The head of a table tennis robot sweeps from side to side, driven by a turning eccentric. This part joins the eccentric to the head's arm.

Datum: head pivot at (0, 0), seen from above.
- Eccentric: acetal disc, 20 mm across and 3 mm high. Its centre circles at 6.6 mm round a gear axis at (0, 79).
- Arm: a 5 mm polycarbonate pin, 26 mm from the pivot. With the head straight it stands 20° round from the x axis toward the gear. A washer closes it from above.
- The head must swing equally far to both sides.
- Height: 3 mm between the housing's roof and the gear.
- A drive pinion, 11.6 mm across, turns 25.9 mm from the gear axis and dips 0.2 mm into that space; stay clear of it.
- A cap covers the gear. The link leaves it through an opening 3 mm high, from x = -14 to 21, in a wall at y = 54 to 57.
- Force: 17 N running, 68 N if the motor stalls at mid-swing, push and pull.
- Speed: 23 turns a minute, no oiling by the owner.
- 15,000 a year.

Two plain bearings that run dry against acetal and polycarbonate suggest nylon, and the flat shape moulds in one pull.

The length between centres sets the symmetry. With the arm at 20°, its pin is 74.2 mm from the gear axis and the link stands almost square to the arm. I make the link 74.26 mm long, which gives 14.7° to each side.

It is 2.5 mm thick, so it lies in the 3 mm space with 0.5 mm to spare. The large eye has a 20.3 mm bore and is 25 mm outside. At its furthest it reaches 6.6 + 12.5 = 19.1 mm from the gear axis; the pinion begins at 25.9 - 5.8 = 20.1 mm, so 1 mm remains.

The small eye has a 5.2 mm bore in 9.5 mm. Between them runs a bar 13 mm wide, which narrows over its last 10 mm to the small eye. The weakest section is beside the small bore: 68 N on 4.3 x 2.5 mm is 6.3 N/mm². In push the bar can bow upward, and that sets its width. Moist nylon has a modulus of about 1000 N/mm², and the section has a second moment of 13 x 2.5³ / 12 = 16.9 mm⁴. With the wide eye held flat in its narrow space, the 62 mm from its edge to the pin buckle at 20.2 x 1000 x 16.9 / 62² = 89 N, and a stall pushes with 68 N. A bar 7 mm wide would buckle at 48 N. The narrowing costs under 1%, as the bar bends little so near the pin. The cap's wall holds the bar down only once it has risen, so I don't count on it. The bar passes the cap's opening with 1 mm to spare. It should be tested at stall, also near the ends of the swing, where the same torque pushes harder.

The model, in CadQuery:

```python
"""Swing link. The origin is the centre of the eccentric's eye, the arm's pin lies toward +x, and the underside is z = 0."""

import cadquery as cq

ARM_PIN = 5
ECCENTRIC_D = 20
LINK = 74.26
LINK_T = 2.5
BAR_W, BAR_TAPER = 13, 10  # a narrower bar would buckle when the motor stalls; length over which it narrows to the small eye

half, neck = BAR_W / 2, ARM_PIN / 2 + 2  # the neck ends within the small eye

bar = (
    cq.Workplane("XY")
    .polyline([(0, -half), (LINK - BAR_TAPER, -half), (LINK, -neck), (LINK, neck), (LINK - BAR_TAPER, half), (0, half)])
    .close()
    .extrude(LINK_T)
)
eccentric_eye = cq.Workplane("XY").circle((ECCENTRIC_D + 5) / 2).extrude(LINK_T)
pin_eye = cq.Workplane("XY").center(LINK, 0).circle((ARM_PIN + 4.5) / 2).extrude(LINK_T)

link = (
    bar.union(eccentric_eye)
    .union(pin_eye)
    .faces(">Z")
    .workplane(origin=(0, 0, 0))
    .hole(ECCENTRIC_D + 0.3)
    .faces(">Z")
    .workplane(origin=(LINK, 0, 0))
    .hole(ARM_PIN + 0.2)
)

result = link
```
